- An adjustable end stop for the tool inside a collet holder; replacement tools are pushed against it to return to the same length.
- Measured back from the holder's nose face: M22 x 1.5 inside thread from 37 to 73.5 mm. The way in is from the nose, through a bore that narrows to 22.4 mm.
- Must stop flat-ended shanks from 2 to 20 mm, anywhere over at least 15 mm of travel, with its whole thread engaged. That limits its length to 21.5 mm.
- Adjusted from behind with a long 5 mm hexagon key while a tool is in place, or from the front with a 1.2 x 8 mm screwdriver.
- Carries two nylon pellets, 3.1 mm across and 4 mm long, which must stand about 0.7 mm into the holder's thread crests (20.4 mm across).
- Coolant at up to 70 bar comes from behind and has to pass; if blocked, it pushes with 2.7 kN.
- Yearly need: 3,000.

Key, coolant and shank all want the middle of this screw, so I split them by depth and radius. No bore opens in the middle of the front, so it stops even a 2 mm shank. The hexagon socket is blind, 7.5 mm deep from the back, with a drilled pilot to 11 mm for the broach's chips. A 14 mm cone guides the long key in.

Coolant goes round the socket through two 5 mm holes, 6.2 mm off the axis. A 1.5 mm slot joins them across the front. It is narrower than the smallest shank, feeds the tool's end and fits the screwdriver. But a solid shank over 17.4 mm covers both holes and the slot, and on a plain front it would shut off the coolant behind it. So the first 2 mm are turned down to 16 mm across: the holes open sideways too, and coolant gets out through the 0.2 mm gap between a 20 mm shank and the thread's crests. The two side openings, 3.9 by 2 mm each, give 15.6 mm², more than that gap's 12.7 mm².

At 18 mm long, 16 mm of it threaded, the screw can move 20.5 mm with its whole thread engaged. Two opposite 3 mm holes at mid-length grip the pellets, with floors 6.95 mm from the axis to set their bite.

It is turned from 42CrMo4 bar, drilled, slotted and broached, then hardened for the key's sake and blackened against rust.

CAD program (OpenSCAD, mm):

```openscad
// Stop screw, with its axis on X. x = 0 is its own front face, not the holder's nose; +X points to the tool.

$fn = 96;

eps = 0.01;
THREAD_CHAMFER = 1.1;  // to below the root
STOP_THREAD_D = 22;  // M22 x 1.5
DRILL_POINT = 140;
STOP_L = 18;
STOP_STEP_D = 16;  // cuts into the coolant holes, which open sideways under a thick shank
STOP_STEP_L = 2;
STOP_HEX = 5.05;  // for a long 5 mm ISO 2936 key, from the tail or through a hollow stud
STOP_HEX_DEPTH = 7.5;
STOP_PILOT_D = 5.1;
STOP_PILOT_DEPTH = 11;  // with room for the broach's chips
STOP_CUP_D = 14;  // a 120 degree cone leads the key in
COOLANT_D = 5;  // two holes beside the socket
COOLANT_R = 6.2;
STOP_SLOT_W = 1.5;  // joins them: feeds the tool's end, and takes a 1.2 x 8 ISO 2380 screwdriver
STOP_SLOT_DEPTH = 2.5;
PELLET_HOLE_D = 3;
PELLET_FOOT_R = 6.95;  // the thread's crests bite 0.7 into its top
STOP_CUP_DEPTH = (STOP_CUP_D - STOP_PILOT_D) / 2 * tan(30);

// Half sections as [radius, x]
STOP_OUTSIDE = [
    [STOP_THREAD_D / 2 - THREAD_CHAMFER, -STOP_L],
    [STOP_THREAD_D / 2, -STOP_L + THREAD_CHAMFER],
    [STOP_THREAD_D / 2, -STOP_STEP_L - THREAD_CHAMFER],
    [STOP_THREAD_D / 2 - THREAD_CHAMFER, -STOP_STEP_L],
    [STOP_STEP_D / 2, -STOP_STEP_L],
    [STOP_STEP_D / 2, 0],
];
STOP_BORE = [
    [0, 0],
    [0, -STOP_L + STOP_PILOT_DEPTH + STOP_PILOT_D / 2 / tan(DRILL_POINT / 2)],
    [STOP_PILOT_D / 2, -STOP_L + STOP_PILOT_DEPTH],
    [STOP_PILOT_D / 2, -STOP_L + STOP_CUP_DEPTH],
    [STOP_CUP_D / 2, -STOP_L],
];

module screw() {
    difference() {
        rotate([0, 90, 0])
            rotate_extrude()
                polygon(concat(STOP_OUTSIDE, STOP_BORE));

        // Blind socket in the back
        translate([-STOP_L - eps, 0, 0])
            rotate([90, 0, 90])
                cylinder(r = STOP_HEX / 2 / cos(30), h = STOP_HEX_DEPTH + eps, $fn = 6);

        // Coolant holes, and the slot between them
        for (z = [-COOLANT_R, COOLANT_R])
            translate([-STOP_L - eps, 0, z])
                rotate([0, 90, 0])
                    cylinder(d = COOLANT_D, h = STOP_L + 2 * eps);
        translate([-STOP_SLOT_DEPTH, -STOP_SLOT_W / 2, -COOLANT_R])
            cube([STOP_SLOT_DEPTH + eps, STOP_SLOT_W, 2 * COOLANT_R]);

        // Holes for the pellets
        for (angle = [-90, 90])
            rotate([angle, 0, 0])
                translate([-STOP_L / 2, 0, PELLET_FOOT_R])
                    cylinder(d = PELLET_HOLE_D, h = STOP_THREAD_D / 2);
    }
}

screw();
```
